Behind a steel plate on a robot's base sit six push buttons in one row, 16 mm apart, and each frees the brake of one joint. They are pressed through 10 mm holes in the plate, over which lies a 0.5 mm silicone sheet that keeps out dust and welding spatter. Design the outer piece that holds this sheet down and guards the buttons: a wrong or accidental press can let an arm drop. The plate ends 30 mm above the row's centre line, and other parts leave 35 mm free below it. Quantity: 36 a year.

One stiff strip can do both jobs: press the silicone against the plate, and surround every button with a rim. It is laser cut from 3 mm DC01 sheet, tumbled so that fingers meet no sharp edge, and painted.

Each button has a 13 mm round window. A fingertip goes in, but a palm or a tool laid across the row rests on the 3 mm webs between windows. The sheet's thickness sets the silicone back by 3 mm, so a press has to be meant.

Six equal windows alone don't tell which button frees which joint, and a wrong press can let an arm drop. So the joints' numbers, 1 to 6 from left to right, are printed on the white paint in black, 4 mm high, in the 5.5 mm of steel above the windows, each over the button that frees that joint. The circuit board's designer is asked to have the buttons free the joints in that order. The strip would also fit upside down, with the 1 at joint 6's button, so it is screwed on with the digits upright.

The strip is 118 x 24 mm, which stays within the room above the row. Two 4.5 mm holes, 104 mm apart, take M4 screws just outside the end windows. With no screw in the middle, the clamping is weakest there, and the steel's stiffness has to carry it.

The model, in CadQuery:

```python
"""Button cover. Clamps the membrane, and lets only a fingertip at each button."""

import cadquery as cq

CAP_T = 3.04
CLEARANCE = {3: 3.4, 4: 4.5, 5: 5.5, 6: 6.6, 8: 9, 10: 11, 12: 13.5, 16: 17.5}
BUTTON_PITCH = 16
BUTTON_COVER = (118, 24)
BUTTON_COVER_PITCH = 104

thickness = CAP_T
w, h = BUTTON_COVER

result = (
    cq.Workplane("XY")
    .box(w, h, thickness, centered=(True, True, False))
    .edges("|Z")
    .fillet(4)
    # The joints' numbers, 1 to 6 along x, are printed on the paint above the windows
    .faces(">Z")
    .workplane(origin=(0, 0, 0))
    .rarray(BUTTON_PITCH, 1, 6, 1)
    .hole(BUTTON_PITCH - 3)
    .faces(">Z")
    .workplane(origin=(0, 0, 0))
    .rarray(BUTTON_COVER_PITCH, 1, 2, 1)
    .hole(CLEARANCE[4])
)
```
